- Needed: 50 a year, for the welded frame of a guided vehicle.
- Job: cross wall between the side beams. It keeps them square and is the end stop for a battery tray that slides in from behind.
- Datum: centre line, on top of the floor plate, in mm.
- Side beams: inner faces 280 to each side, 206 high here.
- Two tray runners end against its rear face, 64.5 to 94.5 from the centre and 61 to 114 high. They are joined to it.
- The tray's front wall, 116 wide, comes to rest on the rear face. A strap end 30 wide and 2 thick lies on that wall and hangs down to 202. Its screw sits at 213.
- Load: 28 kg of tray and batteries, at 1 g in a bump.

A bump pushes the tray forward with 28 × 9.81 = 275 N, which is little for a wall welded on three sides. So 4 mm S235, laser-cut, does for a plate 560 × 206.

The strap is the awkward neighbour. It stands 2 mm proud of the tray's wall and reaches 4 mm below the top edge, so it would touch first and take the bump. A notch in the top edge, 100 wide and down to 188, clears it by 14 mm underneath, and the tray's own wall meets the plate.

Two windows, each 145 × 136 with R25 corners, take out about a third of the weight. They begin 100 from the centre, which leaves 5.5 mm beside the runners for their welds, and 35 mm remains along the beams, floor and top.

CAD program (build123d, mm):

```python
"""Bulkhead, drawn lying flat: x runs across the vehicle from the centre line, y up from the floor plate, z forward from the rear face."""

from build123d import *

CUT = Mode.SUBTRACT
SIDES = (-1, 1)
SHEET = 2
FLOOR_Z = 38
FLOOR_T = 4
FLOOR_TOP = FLOOR_Z + FLOOR_T
BEAM_Y = 280
BEAM_T = 4
BRIDGE_Z = 248
BATTERY = (197, 165, 170)
TRAY_Z = 108
TRAY_TOP = TRAY_Z + SHEET
HANDLE_PITCH = 100
STRAP_LEG = 40
STRAP_PAD_T = 2
STRAP_Z = TRAY_TOP + BATTERY[2] + STRAP_PAD_T


def window(x0, x1, y0, y1, radius=0):
    with BuildSketch() as opening:
        with Locations(((x0 + x1) / 2, (y0 + y1) / 2)):
            Rectangle(abs(x1 - x0), abs(y1 - y0))
        if radius:
            fillet(opening.vertices(), radius)
    return opening.sketch


high = BRIDGE_Z - FLOOR_TOP
with BuildPart() as bulkhead:
    with BuildSketch():
        add(window(-BEAM_Y, BEAM_Y, 0, high))
        for s in SIDES:
            add(window(s * 100, s * (BEAM_Y - 35), 35, high - 35, 25), mode=CUT)
        add(window(-HANDLE_PITCH / 2, HANDLE_PITCH / 2, STRAP_Z - STRAP_LEG - 12 - FLOOR_TOP, 2 * high, 8), mode=CUT)  # room for the battery strap's end
    extrude(amount=BEAM_T)

result = bulkhead.part
```
